Please design the body of a hand-set, four-arm suction gripper. Datum: the middle of the front face, seen from the front, X across, Y along.

- **Arms:** four, each held by two M4 screws 10 mm apart in X. Each pair slides along X = ±59, from 4 to 79 mm either side of Y = 0. The arms lie on the front face and swing over everything between.
- **Clamp discs:** lugs reach 2.5 mm behind the front face. They straddle the material between the screws, 4.55 mm apart, and need the whole travel.
- **Clamp blocks:** they bear 12 mm behind the front face and cover X = 45 to 73. Their lips, 22.1 mm apart, reach 2 mm forward.
- **Robot adapter:** behind; M4 screws on 44 × 50 and 64 × 70 mm, and at (32, ±25), (−32, −25), (−22, 35). Its centre boss is up to 45 mm.

Each clamp squeezes with 1,500 N. Each arm pulls 9 N, up to 105 mm out in X. Keep it light. 0 to 50 °C; 1,000 a year.

Two rails and a pad in one piece suit injection moulding at this volume, and PA6-GF30 keeps it light.

Each rail is 22 mm wide, to fit between the block's lips, and 184 mm long. Its slots are 4.8 mm wide for the M4 screws and open to 5.6 mm at the front. That leaves a 4.4 mm middle bar for the lugs. The bridges at mid-length start 3 mm down, so the lugs pass over them.

The pad is 89 mm wide, which just clears the blocks, and lies 0.3 mm below the rails, so that the arms bear on the rails only. A 4.5 mm web joins pad and rails, with 15 mm radii.

From behind, the pad is cored to a 4.5 mm skin with 3 mm ribs. Twelve 11 mm bosses take heat-set M4 inserts. The bore is 49.5 mm at its narrowest. The mould parts 3 mm behind the front, at a 0.5 mm step.

The model, in CadQuery:

```python
"""Base."""

import math
import cadquery as cq

DRAFT = 1
DEEP_DRAFT = 0.7
STEP = 0.5
FRONT = 3  # thickness of the front layer
EDGE_R = 0.5
WALL = 3
RIB = 2.5
LEAD_IN = 0.3
BASE_T = 12
RAIL_X = 59
RAIL_W = 22
RAIL_L = 184
RAIL_CORNER = 3.3
CORNER_BLEND = 2  # on the cut corners of rails and pad
SLOT_PITCH = 10
SLOT_W = 4.8
SLOT_MOUTH = 5.6
SLOT_END = 85.5  # centre of the round end
BRIDGE_W = 4
BAR_POCKET = (10, 1.6)
WEB_T = 4.5
WEB_R = 15
PAD_W, PAD_L = 89, 90
PAD_CORNER = 9
PAD_BELOW = 0.3  # so that an arm bears on the rail alone
BORE_D, BORE_MOUTH_D = 49.5, 50
HOLE_X, HOLE_Y = 22, 25  # inner pattern of the adapter face
HOLE_PITCH = 10
M4_CLEAR = 4.5
PAD_SKIN = 4.5
INSERT_HOLE_D, INSERT_HOLE_L = 5.7, 10.5  # at the mouth
INSERT_BOSS_D = 11
PAD_RIB, PAD_RIB_PITCH = 3, 11
BORE_WALL = 4
CROSS_RIB_L = 65
SCREW_SPOTS = [(-SLOT_PITCH / 2, 0), (SLOT_PITCH / 2, 0)]
RAIL_SPOTS = [(-RAIL_X, 0), (RAIL_X, 0)]
SLOT_XS = [rail + screw for rail, _ in RAIL_SPOTS for screw, _ in SCREW_SPOTS]
HOLE_GROUPS = [
    [(sx * (HOLE_X + i * HOLE_PITCH), sy * (HOLE_Y + j * HOLE_PITCH)) for i, j in ((0, 0), (0, 1) if (sx, sy) == (-1, 1) else (1, 0), (1, 1))]
    for sx in (-1, 1) for sy in (-1, 1)
]
PAD_HOLES = [spot for group in HOLE_GROUPS for spot in group]


def level(z):
    """A sketch plane that looks toward the work."""
    return cq.Workplane("XY", origin=(0, 0, z))


def under(z):
    """A sketch plane that looks toward the robot."""
    return cq.Workplane(cq.Plane((0, 0, z), (1, 0, 0), (0, 0, -1)))


def lean(depth, draft=DRAFT):
    """What a wall of this depth gives way by its draft."""
    return depth * math.tan(math.radians(draft))


def cut_corners(width, length, corner, inset=0, blend=0):
    """A rectangle with its corners cut at 45 degrees and blended, and set in by inset all round."""
    outline = (
        cq.Sketch()
        .rect(width - 2 * inset, length - 2 * inset)
        .vertices()
        .chamfer(corner - inset * (2 - math.sqrt(2)))
        .reset()
    )
    if blend:
        outline = outline.vertices().fillet(blend - inset).reset()
    return outline


def half_slot(width):
    """One slot, from the bridge to its round end."""
    return (
        level(-BASE_T)
        .moveTo(-width / 2, BRIDGE_W / 2)
        .lineTo(width / 2, BRIDGE_W / 2)
        .lineTo(width / 2, SLOT_END)
        .threePointArc((0, SLOT_END + width / 2), (-width / 2, SLOT_END))
        .close()
    )


def pad_pockets():
    """The room that cores the pad out from behind, between rim, bore, insert bosses and ribs."""
    floor = -PAD_BELOW - PAD_SKIN
    depth = BASE_T + floor
    room = level(-BASE_T).placeSketch(cut_corners(PAD_W, PAD_L, PAD_CORNER, WALL)).extrude(depth, taper=DRAFT)
    room = room.cut(under(floor).circle(BORE_D / 2 + BORE_WALL).extrude(depth, taper=DRAFT))
    boss = under(floor).circle(INSERT_BOSS_D / 2).extrude(depth, taper=DRAFT)
    for x, y in PAD_HOLES:
        room = room.cut(boss.translate((x, y, 0)))
    # Three ribs run to each side of the pad
    for counts, size in (((3, 1), (PAD_RIB, PAD_L)), ((1, 3), (PAD_W, PAD_RIB))):
        room = room.cut(
            under(floor).rarray(PAD_RIB_PITCH, PAD_RIB_PITCH, *counts).rect(*size).extrude(depth, taper=DEEP_DRAFT)
        )
    # Cross ribs join the groups of bosses to each other
    room = room.cut(
        under(floor)
        .polarArray(HOLE_Y + HOLE_PITCH, 0, 360, 4)
        .rect(PAD_RIB, CROSS_RIB_L)
        .extrude(depth, taper=DEEP_DRAFT)
    )
    # Ties join the outer bosses to the rim
    ties = cq.Sketch()
    for inner, _, outer in HOLE_GROUPS:
        diagonal = math.atan2(outer[1] - inner[1], outer[0] - inner[0])
        middle = (
            outer[0] + HOLE_PITCH / 2 * math.cos(diagonal),
            outer[1] + HOLE_PITCH / 2 * math.sin(diagonal),
        )
        ties = ties.push([middle]).rect(HOLE_PITCH, RIB, angle=math.degrees(diagonal)).reset()
    return room.cut(under(floor).placeSketch(ties).extrude(depth, taper=DEEP_DRAFT))


rear = BASE_T - FRONT
inner_edge = RAIL_X - RAIL_W / 2

# Rails and pad behind the parting line
base = under(-FRONT).placeSketch(cut_corners(PAD_W, PAD_L, PAD_CORNER)).extrude(rear, taper=DEEP_DRAFT)
rail = (
    under(-FRONT)
    .placeSketch(cut_corners(RAIL_W, RAIL_L, RAIL_CORNER, blend=CORNER_BLEND))
    .extrude(rear, taper=DEEP_DRAFT)
)
for x, y in RAIL_SPOTS:
    base = base.union(rail.translate((x, y, 0)))

# Web, which runs into the rails with a radius
web = (
    cq.Sketch()
    .rect(2 * inner_edge + WALL, PAD_L + 2 * WEB_R)
    .push([(0, -PAD_L / 2 - WEB_R), (0, PAD_L / 2 + WEB_R)])
    .slot(2 * inner_edge - 2 * WEB_R, 2 * WEB_R, mode="s")
    .reset()
)
base = base.union(under(-FRONT).placeSketch(web).extrude(WEB_T, taper=DEEP_DRAFT))

# Front layer
rail_front = (
    level(-FRONT)
    .placeSketch(cut_corners(RAIL_W, RAIL_L, RAIL_CORNER, STEP, CORNER_BLEND))
    .extrude(FRONT, taper=DRAFT)
)
for x, y in RAIL_SPOTS:
    base = base.union(rail_front.translate((x, y, 0)))
base = base.union(
    level(-FRONT)
    .placeSketch(cut_corners(PAD_W, PAD_L, PAD_CORNER, STEP, CORNER_BLEND))
    .extrude(FRONT - PAD_BELOW, taper=DRAFT)
)

# Bore
base = base.cut(under(0).circle(BORE_MOUTH_D / 2 + lean(FRONT)).extrude(FRONT, taper=DRAFT))
base = base.cut(level(-BASE_T).circle(BORE_D / 2 + lean(rear, DEEP_DRAFT)).extrude(rear, taper=DEEP_DRAFT))

# Slots: open from end to end in the front layer, bridged behind it
mouth = under(0).slot2D(2 * SLOT_END + SLOT_MOUTH, SLOT_MOUTH, 90).extrude(FRONT, taper=DRAFT)
slot = half_slot(SLOT_W + 2 * lean(rear, DEEP_DRAFT)).extrude(rear, taper=DEEP_DRAFT)
for x in SLOT_XS:
    base = base.cut(mouth.translate((x, 0, 0)))
    base = base.cut(slot.translate((x, 0, 0)))
    base = base.cut(slot.mirror("XZ").translate((x, 0, 0)))

base = (
    base.edges()
    .filter(lambda e: any(abs(e.Center().z - z) < 0.01 for z in (0, -PAD_BELOW)))
    .fillet(EDGE_R)
)
base = base.cut(pad_pockets())

# Coring of the middle bars, where bridges and ends join them
base = base.cut(
    level(-BASE_T)
    .rarray(2 * RAIL_X, RAIL_L / 2 - WALL - BAR_POCKET[0] / 2, 2, 3)
    .slot2D(*BAR_POCKET, 90)
    .extrude(BASE_T - PAD_SKIN, taper=DEEP_DRAFT)
)

# Adapter face: twelve M4 inserts, set in from behind
base = (
    base.copyWorkplane(level(-PAD_BELOW))
    .pushPoints(PAD_HOLES)
    .cskHole(M4_CLEAR, M4_CLEAR + 2 * LEAD_IN, 90, BASE_T)
)
base = base.cut(
    level(-BASE_T).pushPoints(PAD_HOLES).circle(INSERT_HOLE_D / 2).extrude(INSERT_HOLE_L, taper=DEEP_DRAFT)
)

result = base
```
